When a robot's elbow reaches either end of its travel, something on the elbow must strike a padded steel finger on the lower arm. Please design that striker. There is one for each end, so 400 a year.

It stands on a machined face of the cast aluminium elbow, 90 mm from the joint's axis. There is a seat in the face, 18 mm in diameter and 5 deep, with an M10 thread under it, 19.5 deep. Measured from that face, the finger fills 5 to 30 mm and its pads 5 to 20 mm, and the lower arm's own face passes at 30 mm. At the stop angle the pad's surface is 11 mm from the seat's centre line, and contact must happen there.

The drive's peak torque puts 4.7 kN sideways on the striker. In a runaway the finger bends at 8 kN, and the striker and the elbow must survive that. Shop dust, some splashing.

Contact 11 mm from the centre line makes the striker 22 mm in diameter, and a round one needs no clocking. I turn it from C45 as a sleeve, with one M10 screw through an 11 mm bore.

A screw alone would take the 8 kN in bending. A spigot in the seat takes the side load instead, at 8,000 / (18 × 3.7) = 120 MPa on the aluminium. A 30 mm foot resists tipping: the blow lands about 14 mm above the spigot's middle, so the screw must hold 8 × 14 / 14.5 = 7.7 kN, well within an M10's preload. The foot is 3 mm thick and passes 2 mm under the finger.

The sleeve is 18 mm high, which gives the pad 13 mm of contact. The 10 mm screw head then ends at 28, 2 mm short of the lower arm. The spigot stops 0.3 mm above the seat's floor, so the foot always seats first.

The model, in build123d:

```python
"""Striker sleeve."""

from collections import namedtuple
from build123d import *

LEAD = 0.5  # lead-in chamfers
SLIP = 0.04
CLEAR = {3: 3.4, 4: 4.5, 5: 5.5, 6: 6.6, 8: 9, 10: 11, 14: 15.5}
STRIKER_SEAT = (18, 5)


def outline(points, radius=0):
    """A closed polygon; a third number in a point rounds that corner."""
    with BuildSketch() as sketch:
        Polygon(*[p[:2] for p in counterclockwise(points)], align=None)
        for p in points:
            if r := (p[2] if len(p) > 2 else radius):
                fillet(sketch.vertices().sort_by_distance((*p[:2], 0))[0], r)
    return sketch.sketch


def counterclockwise(points):
    area = sum(a[0] * b[1] - b[0] * a[1] for a, b in zip(points, [*points[1:], points[0]]))
    return list(points) if area > 0 else list(points)[::-1]


def turned(points):
    """The body of revolution about z of a closed (radius, z) outline."""
    with BuildPart() as part:
        revolve(Plane.XZ * outline(points), Axis.Z)
    return part.part


Round = namedtuple("Round", "start outside bore_start inside edge", defaults=[None, (), LEAD])


def step_line(start, steps, sign, edge):
    """(radius, z) along a row of steps, with a chamfer on each outer corner; sign is 1 for an outside and -1 for a bore."""
    points, z = [], start
    for k, (d, end) in enumerate(steps):
        r = d / 2
        before = sign * (r - steps[k - 1][0] / 2) if k else edge + 1
        after = sign * (r - steps[k + 1][0] / 2) if k + 1 < len(steps) else edge + 1
        points += [(r - sign * edge, z), (r, z + edge)] if before > edge else [(r, z)]
        points += [(r, end - edge), (r - sign * edge, end)] if after > edge else [(r, end)]
        z = end
    return points


def round_lines(piece):
    """The outside and the bore of a round piece, both in rising z."""
    outside = step_line(piece.start, piece.outside, 1, piece.edge)
    if not piece.inside:
        return outside, []
    bore = step_line(piece.bore_start, piece.inside, -1, piece.edge)
    if piece.bore_start > piece.start:  # blind
        bore[:2] = [(0, piece.bore_start), (bore[1][0], piece.bore_start)]
    return outside, bore


def round_body(piece):
    outside, bore = round_lines(piece)
    start, end = (0, piece.start), (0, piece.outside[-1][1])
    return turned([*outside, *(bore[::-1] or [end]), *([] if bore and bore[0][0] else [start])])


STRIKER_D, STRIKER_FOOT, STRIKER_H = 22, (30, 3), 18
STRIKER = Round(0.3 - STRIKER_SEAT[1], [(STRIKER_SEAT[0] - SLIP, 0), STRIKER_FOOT, (STRIKER_D, STRIKER_H)], 0.3 - STRIKER_SEAT[1], [(CLEAR[10], STRIKER_H)])

with BuildPart() as part:
    add(round_body(STRIKER))

result = part.part
```
